A robot's soldering iron hangs from the moving end of a small air slide; this piece grips the one and bolts to the other. Measure from the tip, on the iron's axis, with y toward the back, in mm.
- Iron: grip 15.98 across from z=63 to 117, then a shoulder 21 across. It is put in from above, and must come out for a change without disturbing the slide.
- Slide end: underside z=117, x=13 to 27, y=±16, with M3 threads at x=21, y=5 and 12.
- Spatter guard: flat sheet on the plane y=16, M3 screws at x=−11 and 2, z=111.

The joint pushes up with 2.5 N; the slide can jerk with 25 N. The grip stays near 60 °C, in flux fumes. Number needed: 300 a year.

I mill a 12 mm high block from 6061, which is light on the slide and at ease at 60 °C. A 16 H7 bore takes the iron. Its shoulder lands on the block's top at z=117, so height repeats after each change. The clamp resists turning, the small push from below and the jerk of a downstroke.

A 1 mm slit runs from the bore out to the slide's side, and an M4 screw at x=12 closes it. The slide's two M3 screws both sit behind the slit. The front jaw is thus free to move, and the iron can be released with the block still bolted to the slide.

The back is flat at y=16, with two M3 threads for the guard, 5 mm deep so that they stop short of the bore. The slit is cut last, so that the bore is finished in solid metal.

The part in CadQuery (millimetres):

```python
"""Iron holder."""

import cadquery as cq

PITCH = {2.5: 0.45, 3: 0.5, 4: 0.7, 5: 0.8, 6: 1, 8: 1.25, 10: 1.5}
CLEAR = {2.5: 2.9, 3: 3.4, 4: 4.5, 5: 5.5, 6: 6.6, 8: 9}
LEAD_IN = 0.5
SLIT = 1
SLIDE_W = 32
IRON_GRIP = 16
HOLDER_Z = (105, 117)
HOLDER_SCREWS = [(21, 5), (21, 12)]
HOLDER_PINCH = 12
GUARD_SCREWS = (-11, 2)

SLIDE_BACK = SLIDE_W / 2

low, high = HOLDER_Z
pinch = (HOLDER_PINCH, 0, (low + high) / 2)
guard_screws = [(x, 0) for x in GUARD_SCREWS]

holder = (
    cq.Workplane("XY", origin=(-16, -13, low))
    .box(29 + 16, SLIDE_BACK + 13, high - low, centered=False)
    .edges("|Z")
    .fillet(2)
)

# An H7 bore with its lead-in, and the clearance holes beside it.
holder = (
    holder.copyWorkplane(cq.Workplane("XY", origin=(0, 0, high)))
    .pushPoints([(0, 0)])
    .cskHole(IRON_GRIP, IRON_GRIP + 2 * LEAD_IN, 90)
    .pushPoints(HOLDER_SCREWS)
    .hole(CLEAR[3])
)

slit = cq.Workplane("XY", origin=(0, -SLIT / 2, low)).box(30, SLIT, high - low, centered=False)
holder = holder.cut(slit)

holder = (
    holder.copyWorkplane(cq.Workplane("XZ", origin=pinch))
    .pushPoints([(0, 0)])
    .circle(4 / 2)
    .cutBlind(-SLIDE_BACK)
    .pushPoints([(0, 0)])
    .circle(CLEAR[4] / 2)
    .cutBlind(SLIDE_BACK)
)

# A blind thread, drilled three pitches deeper.
holder = (
    holder.copyWorkplane(cq.Workplane("XZ", origin=(0, SLIDE_BACK, pinch[2])))
    .pushPoints(guard_screws)
    .circle(3 / 2)
    .cutBlind(5)
    .pushPoints(guard_screws)
    .circle((3 - PITCH[3]) / 2)
    .cutBlind(5 + 3 * PITCH[3])
)

result = holder
```
